A robot joint's brake has a slip clutch on its 35 mm motor shaft, and how hard the clutch is pressed decides when it slips. This part supplies that pressure: 300 N, within 5%, in an axial room of 0.9 mm that may vary by 0.1 mm either way, between a flat steel washer of 44 mm diameter below and a retaining ring above that bears out to a radius of 19.6 mm. It turns with the shaft, runs dry and is needed 2,000 times a year.

Three hundred newtons in 0.9 mm rules out a coil. A wave washer's force would also follow the gap too closely, since 0.1 mm is a ninth of the room. A disc spring can be shaped so that its force hardly changes.

What matters is the cone's height against its thickness. I take 0.6 mm of spring steel with a 0.9 mm cone, a ratio of 1.5. The free height is 1.5 mm, and fitting presses it down by 0.6 mm. By the usual disc-spring formula it then gives about 305 N, and the 0.1 mm either way changes that by −4 to +2%.

The bore is 35.3 mm, free on the shaft, and the outside 43 mm, within the washer. The wide edge sits on the washer and the narrow edge meets the retaining ring close to the shaft, where that ring is stiffest.

At this number it is turned from tube, then hardened and blackened, which saves a press tool. Turning alone doesn't hold the 5%, though: by the same formula, 0.02 mm more or less in thickness moves the force by 8%, and 0.02 mm in the cone's height by 4%. So each finished spring must be pressed to 0.9 mm on a load cell, and only one that gives 298 to 310 N there may be fitted, which leaves room for the change with the gap. A first lot has to show which thickness to turn, and how many springs are lost.

CAD program (OpenSCAD, mm):

```openscad
// Large clutch spring. A disc spring at its free height; it works on the flat of its curve, so the stack's tolerances hardly change its force.

$fn = 96;

CLUTCH_WIDTH = 4;

shaft_r = 17.5;

// disc
thick = 0.6;
free = 1.5;

inner = shaft_r + 0.15;
outer = shaft_r + CLUTCH_WIDTH;

module clutch_spring_section() {
    polygon([[inner, free - thick], [outer, 0], [outer, thick], [inner, free]]);
}

rotate_extrude() clutch_spring_section();
```
